Behind this cover lie the mains switchgear and valves of a laboratory oven. It comes off for service. x runs inward from the cabinet's left face, y back from the front, z up from the bench.
- Opening: y 25 to 524, z 50 to 672.
- It stands on a sill at z 50, 18 deep, with two 6 mm holes at x 9, y 94.5 and 454.5. It tips out by 15° about its lower edge and is then lifted off.
- At the top a bracket stops it at x 16, over y 244.5 to 304.5 and z 649 to 694.
- Opening it must take a screwdriver: one M4 screw into that bracket at y 274.5, z 662. A flush latch sits below in a cut-out of 24 × 79, at z 606.5.
- About 16 W of relay heat (estimate) must leave by natural draught. A 12 mm test finger must stay out, and dripping water should run off.
- An earth strap plugs on inside.
- 300 a year.

This cover has to let heat out, keep fingers and drips from live parts, and come off by hand once a screw and a latch are undone. It is 1 mm DC01, punched and louvred on the turret press, folded on four sides and powder-coated. One louvre tool makes all the vents, so the panel needs no press tool of its own.

At 496 × 620.5 it leaves a gap of 1.5 at both sides and the top. Top and bottom fold in by 16, so the upper fold meets the bracket at x 16 just as the face comes flush. The sides fold in by 10. The folds also stiffen the thin sheet.

There are 42 louvres, in two columns of 21, each 80 long. Their hoods open downward, so drips run past. The opening is 3 high, too low for a finger, and together they give about 42 × 75 × 3 = 9,450 mm². They spread from z 134 to 604: cool air enters low and warm air leaves high.

Two 4 mm holes in the lower fold take pegs.

A plain coated panel would have nothing for the earth strap to plug on, and a live wire that touched it could make it live. Before coating, a 6.3 mm earth tab is therefore stud-welded inside the face at y 274.5, z 110, and its blade masked so that it stays bare.

The screw also needs a spacer. Between the face and the bracket lie 16 - 1 = 15 mm of empty space, across which the screw would pull the thin sheet in. A steel tube 8 across, 6 in the bore and 15 long is welded inside round the screw's hole, also before coating.

CAD program (build123d, mm):

```python
"""Side panel."""

from functools import cache
from build123d import *

CLEAR = {3: 3.4, 4: 4.5, 5: 5.5, 6: 6.6, 8: 9}
DEPTH = 550
HEIGHT = 665
FOOT_H = 30
SHEET = 1
BEND_R = 2
FLOOR, ROOF, BACK = FOOT_H, FOOT_H + HEIGHT, DEPTH - SHEET
MID_Y = BACK / 2
JAMB = 25
LINTEL = 23
SILL = 20
COVER_LIP = 10
LOUVRE_L, LOUVRE_W, LOUVRE_H, LOUVRE_PITCH = 80, 12, 4, 23.5
LOUVRE_ROWS, LOUVRE_SPAN, LOUVRE_Z = 21, 250, 369
PANEL_GAP, PANEL_DEEP, PEG_X = 1.5, 16, 9
PANEL_Z0, PANEL_Z1 = FLOOR + SILL, ROOF - LINTEL - PANEL_GAP
PEGS = [(PEG_X, MID_Y + y) for y in (-180, 180)]
SIDE_LATCH_Z = 606.5
SIDE_LATCH_HOLE = (24, 79)
SIDE_SCREW_Z = 662
PANEL_SPACER = (8, 6)  # across, bore
PANEL_TAB, TAB, TAB_L, TAB_FOOT = (MID_Y, 110), (6.3, 0.8), 9, (10, 1)  # earth tab: place, blade, its length, foot
CUT, KEEP = Mode.SUBTRACT, Mode.INTERSECT
ACROSS = {"X": (Plane.YZ, Vector(1, 0, 0)), "Y": (Plane.XZ, Vector(0, 1, 0)), "Z": (Plane.XY, Vector(0, 0, 1))}
ORIGIN = ((0, 0),)


def prism(axis, sketch, start, end, mode=Mode.ADD):
    """Extrudes a sketch along an axis; its two coordinates are the other axes, in the order x, y, z."""
    plane, way = ACROSS[axis]
    extrude(Pos(way * start) * (plane * sketch), amount=end - start, dir=way, mode=mode)


def outline(*points):
    with BuildSketch() as s:
        with BuildLine():
            Polyline(*points, close=True)
        make_face()
    return s.sketch


def discs(d, places=ORIGIN, bore=0):
    with BuildSketch() as s:
        with Locations(*places):
            Circle(d / 2)
            if bore:
                Circle(bore / 2, mode=CUT)
    return s.sketch


def rects(w, h, places=ORIGIN, r=0):
    with BuildSketch() as s:
        with Locations(*places):
            RectangleRounded(w, h, r) if r else Rectangle(w, h)
    return s.sketch


def bent(points, t=SHEET, r=BEND_R):
    """Section of sheet with square bends of inside radius r. The metal lies to the left of the line through the points."""
    path = [Vector(p) for p in points]
    ways = [(b - a).normalized() for a, b in zip(path, path[1:])]
    lefts = [Vector(-w.Y, w.X) * t for w in ways]
    other = [p + a + b for p, a, b in zip(path, [Vector(), *lefts], [*lefts, Vector()])]
    with BuildSketch() as s:
        add(outline(*path, *other[::-1]))
        for k in range(1, len(path) - 1):
            outer, inner = (path[k], other[k]) if ways[k - 1].cross(ways[k]).Z > 0 else (other[k], path[k])
            fillet(s.vertices().sort_by_distance(inner)[0], r)
            fillet(s.vertices().sort_by_distance(outer)[0], r + t)
    return s.sketch


@cache
def louvre_form():
    half, low = LOUVRE_L / 2, -LOUVRE_W / 2
    with BuildPart() as p:
        prism("X", outline((low, 0), (-low, 0), (low, LOUVRE_H)), -half, half)
        prism("Y", outline((-half, 0), (half, 0), (0, half)), low, -low, KEEP)
    return p.part


def louvres(places, t):
    """Presses hoods, open downward, out of a sheet of thickness t."""
    add([place * louvre_form() for place in places])
    add([place * Pos(0, 0, -t) * louvre_form() for place in places], mode=CUT)


FRONT = Rot(90, 0, 0)
LEFT = Rot(0, 0, -90) * FRONT

y0, y1, edge = JAMB + PANEL_GAP, BACK - JAMB - PANEL_GAP, 2 * SHEET
with BuildPart() as p:
    prism("Y", bent([(PANEL_DEEP, PANEL_Z1), (0, PANEL_Z1), (0, PANEL_Z0), (PANEL_DEEP, PANEL_Z0)], r=SHEET), y0 + edge, y1 - edge)
    prism("Z", bent([(COVER_LIP, y1), (0, y1), (0, y0), (COVER_LIP, y0)], r=SHEET), PANEL_Z0 + edge, PANEL_Z1 - edge)
    louvres([Pos(0, MID_Y, LOUVRE_Z) * LEFT * at for at in GridLocations(LOUVRE_SPAN, LOUVRE_PITCH, 2, LOUVRE_ROWS)], SHEET)
    prism("X", rects(*SIDE_LATCH_HOLE, [(MID_Y, SIDE_LATCH_Z)]), 0, SHEET, CUT)
    prism("X", discs(CLEAR[4], [(MID_Y, SIDE_SCREW_Z)]), 0, SHEET, CUT)
    prism("Z", discs(4, PEGS), PANEL_Z0, PANEL_Z0 + SHEET, CUT)
    # the screw's spacer and the earth tab, welded on before coating; the tab's blade is masked
    prism("X", discs(PANEL_SPACER[0], [(MID_Y, SIDE_SCREW_Z)], PANEL_SPACER[1]), SHEET, PANEL_DEEP)
    prism("X", discs(TAB_FOOT[0], [PANEL_TAB]), SHEET, SHEET + TAB_FOOT[1])
    prism("X", rects(*TAB, [PANEL_TAB]), SHEET + TAB_FOOT[1], SHEET + TAB_FOOT[1] + TAB_L)

result = p.part
```
